This is the left wall of an inline skate frame; axles enter from the right and screw into it. 200 a year, for rain and grit. Places are (y, z) in mm from the rear axle.

- Axles: (0, 0), (103, 0), (206, 0), (304, -5), (402, 0). Each has a 7.97 mm shank reaching 1.7 mm past the bearing, a 1.2 mm relief, then M7 × 0.75.
- Bearing inner rings, 12 mm across, end 4.4 mm inboard of the wall's inner face.
- Pins: 4.95 mm spigots, 2.7 mm long, at (51.5, 19.5), (154.5, 26), (258, 22), (350, 19.5), (353, 35); a 5.95 mm end, 1.2 mm long, with an M3 screw, at (50, 40.5).
- Decks rest at z = 56.5, y = 80.5 to 126.5, and z = 45.5, y = 275.5 to 321.5.
- Deck spigots, 6.95 × 2.7 mm: y = 86.5, 103.5, 120.5 at z = 49.5; y = 281.5, 298.5, 315.5 at z = 38.5.
- Outside screw flanges clamp the wall.
- Per axle, shared with the opposite wall: 670 N up, and 136 N sideways at the road, z = -50.

The side load sets the wall. Axle 5 overhangs the front deck by 80.5 mm, and a window there leaves about 26 mm of height. Two 3 mm walls see 136 × 80.5 / (2 × 26 × 3² / 6) = 140 MPa, before twist. 7075-T6 yields near 500 MPa and leaves room for that; it is milled from plate on both sides.

Three millimetres also leaves the 2.7 mm spigots 0.3 mm short of the outer face, so the screw flanges press on the wall and not on the spigots. Spigot holes are reamed to 5 and 7 mm, with chamfered mouths that clear the spigots' roots.

Each boss rises 4.4 mm and tapers to 11 mm across, so it touches only the inner ring. An 8 mm bore, 2.3 mm deep, takes the shank; the M7 thread behind it only pulls. Round each axle the wall is dished inward by up to 1.3 mm, with a full-thickness pad left for the thread.

The top edge has two level stretches for the decks. Eight windows save weight, with 3.5 mm corners for a 6 mm cutter.

CAD program (CadQuery, mm):

```python
"""Left plate. Thread side."""

import math
import cadquery as cq

BIG_WHEEL, SMALL_WHEEL = 100, 90
TYRE_GAP = 3  # from tyre to tyre
HUB_GAP = 24.2  # standard 24 mm hub on two 608 bearings, and 0.2 to slide it in
MOUNT_PITCH, MOUNT_STEP = 195, 11  # standard 195 mm boot mount
LONG_PITCH = BIG_WHEEL + TYRE_GAP
SHORT_PITCH = (BIG_WHEEL + SMALL_WHEEL) / 2 + TYRE_GAP
WHEELBASE = 2 * LONG_PITCH + 2 * SHORT_PITCH
DROP = (BIG_WHEEL - SMALL_WHEEL) / 2
AXLES = [(0, 0), (LONG_PITCH, 0), (2 * LONG_PITCH, 0), (WHEELBASE - SHORT_PITCH, -DROP), (WHEELBASE, 0)]
HEEL_HEIGHT = 59.5
HEEL = ((WHEELBASE - MOUNT_PITCH) / 2, HEEL_HEIGHT)  # middle of the deck's top face
TOE = (HEEL[0] + MOUNT_PITCH, HEEL[1] - MOUNT_STEP)
DECKS = [HEEL, TOE]
DECK = 3  # thickness
WALL, CHANNEL = 3, 33
BOSS_H = (CHANNEL - HUB_GAP) / 2
BOSS_TOP = WALL + BOSS_H
LOBE_R, ARCH_R, ARCH_RISE = 11, 30, 5.5
ARCH_BACK = 36
BOSS_R = 5.5  # bears on the inner ring of a 608 bearing only
PAD_R = 6.5  # full thickness round each axle, for its head or thread
LEAD_IN = 0.3  # chamfer of seats, spigots and shanks
DISH_R, DISH_FOOT_R, DISH_DEPTH, DISH_BLEND = 34, 8, 1.4, 4
HEEL_TOP, TOE_TOP = HEEL[1] - DECK, TOE[1] - DECK  # each deck lies on a level stretch of the top edge
NOSE = (338, TOE_TOP - 45, 45)
TOE_BACK = (274, TOE_TOP - 20, 20)
INSTEP = (245, 69, -30)
HEEL_FOOT = (155, 61, -20)
HEEL_FRONT = (127, HEEL_TOP - 10, 10)
HEEL_BACK = (79, HEEL_TOP - 30, 30)
SHOULDER = (52, 40.5, 12)
TAIL = (79, -34, 90)
WINDOW_R = 3.5
WINDOWS = [
    [(10, 3), (42, 10), (42, 35)],
    [(61, 18), (90, 20), (80, 42), (61, 39)],
    [(106, 21), (119, 3), (145, 9), (145, 34), (127, 39), (106, 39)],
    [(164, 14), (186, 12), (202, 18), (202, 33), (164, 34)],
    [(210, 18), (223, 6), (249, 11), (249, 32), (210, 33)],
    [(267, 11), (285, 8), (298, 14), (298, 31), (267, 31)],
    [(311, 15), (321, 0), (341, 7), (341, 30), (311, 30)],
    [(362, 13), (386, 10), (362, 29)],
]
PIN_D = 6
PIN_HOLE = 5
PLAIN_SEAT_DEPTH = 1.2  # the top pin's plain end bears on the floor of a seat
TOP_PIN = (50, 40.5)
CROSS_PINS = [
    (LONG_PITCH / 2, 19.5),
    (3 * LONG_PITCH / 2, 26),
    (258, 22),
    (350, 19.5),
    (353, 35),
]
LEG_HOLE, LEG_SCREW_COUNT, LEG_SCREW_PITCH, LEG_SCREW_DROP = 7, 3, 17, 10
LEG_HOLES = [((k - (LEG_SCREW_COUNT - 1) / 2) * LEG_SCREW_PITCH, -LEG_SCREW_DROP) for k in range(LEG_SCREW_COUNT)]
LEG_SCREWS = [(y + along, z + down) for y, z in DECKS for along, down in LEG_HOLES]
AXLE_D = 8
AXLE_THREAD = 7
PILOT_DEPTH = 2.3
THREADS = {3: (0.5, 3.4), 4: (0.7, 4.5), 5: (0.8, 5.5)}
PIN_SCREW = 3


def tangent(a, b):
    """Ends of the straight that leaves circle a and meets circle b."""
    heading = math.atan2(b[1] - a[1], b[0] - a[0]) - math.asin((b[2] - a[2]) / math.dist(a[:2], b[:2]))
    return [(y + r * math.sin(heading), z - r * math.cos(heading)) for y, z, r in (a, b)]


def plate_outline():
    """Five lobes with arches between them, and the top edge back to the heel."""
    circles = [(*AXLES[0], LOBE_R)]
    for a, b in zip(AXLES, AXLES[1:]):
        circles += [(b[0] - ARCH_BACK, (a[1] + b[1]) / 2 + ARCH_RISE - ARCH_R, -ARCH_R), (*b, LOBE_R)]
    circles += [NOSE, TOE_BACK, INSTEP, HEEL_FOOT, HEEL_FRONT, HEEL_BACK, SHOULDER, TAIL]
    straights = [tangent(a, b) for a, b in zip(circles, circles[1:] + circles[:1])]
    outline = cq.Workplane("XY").moveTo(*straights[0][0])
    for this, following in zip(straights, straights[1:] + straights[:1]):
        outline = outline.lineTo(*this[1]).tangentArcPoint(following[0], relative=False)
    return outline.close()


def window_outline(corners):
    return cq.Sketch().polygon([*corners, corners[0]]).vertices().fillet(WINDOW_R)


def boss_section():
    """Half section of a boss and the swell of the wall round it: radius, height over the outer face."""
    foot = (DISH_FOOT_R, WALL + DISH_DEPTH)
    points = [(0, WALL), (DISH_R, WALL), foot, (BOSS_R, BOSS_TOP), (0, BOSS_TOP), (0, WALL)]
    return cq.Sketch().polygon(points).vertices(cq.selectors.NearestToPointSelector((*foot, 0))).fillet(DISH_BLEND)


def dish_section():
    """Half section of the hollow round an axle's pad on the outer face."""
    points = [(PAD_R, 0), (DISH_R, 0), (DISH_FOOT_R, DISH_DEPTH), (PAD_R, 0)]
    return cq.Sketch().polygon(points).vertices(">Y").fillet(DISH_BLEND)


def revolved(section):
    return cq.Workplane("XZ").placeSketch(section).revolve(360, (0, 0, 0), (0, 1, 0))


def plate_blank():
    """A side plate with the holes that both hands share: X forward, Y up, the outer face on Z = 0, the bosses toward +Z."""
    boss, dish = revolved(boss_section()), revolved(dish_section())
    plate = cq.Workplane("XY").moveTo(WHEELBASE / 2, 0).rect(WHEELBASE + 4 * DISH_R, 4 * DISH_R).extrude(WALL)
    for y, z in AXLES:
        plate = plate.union(boss.translate((y, z, 0))).cut(dish.translate((y, z, 0)))
    plate = plate.intersect(plate_outline().extrude(2 * BOSS_TOP, both=True))
    for corners in WINDOWS:
        window = cq.Workplane("XY").placeSketch(window_outline(corners)).extrude(2 * BOSS_TOP, both=True)
        plate = plate.cut(window)
    for places, hole in ((CROSS_PINS, PIN_HOLE), (LEG_SCREWS, LEG_HOLE)):
        plate = (
            plate.copyWorkplane(cq.Workplane("XY", origin=(0, 0, WALL)))
            .pushPoints(places)
            .cskHole(hole, hole + 2 * LEAD_IN, 90)
        )
    return plate


def is_seat_rim(edge):
    rims = ((AXLE_D / 2, BOSS_TOP), (PIN_D / 2, WALL))
    return any(abs(edge.radius() - r) < 1e-4 and abs(edge.Center().z - z) < 1e-4 for r, z in rims)


result = (
    plate_blank()
    .copyWorkplane(cq.Workplane("XY", origin=(0, 0, BOSS_TOP)))
    .pushPoints(AXLES)
    .cboreHole(AXLE_THREAD, AXLE_D, PILOT_DEPTH)
    .copyWorkplane(cq.Workplane("XY", origin=(0, 0, WALL)))
    .pushPoints([TOP_PIN])
    .cboreHole(THREADS[PIN_SCREW][1], PIN_D, PLAIN_SEAT_DEPTH)
    .edges("%CIRCLE")
    .filter(is_seat_rim)
    .chamfer(LEAD_IN)
)
```
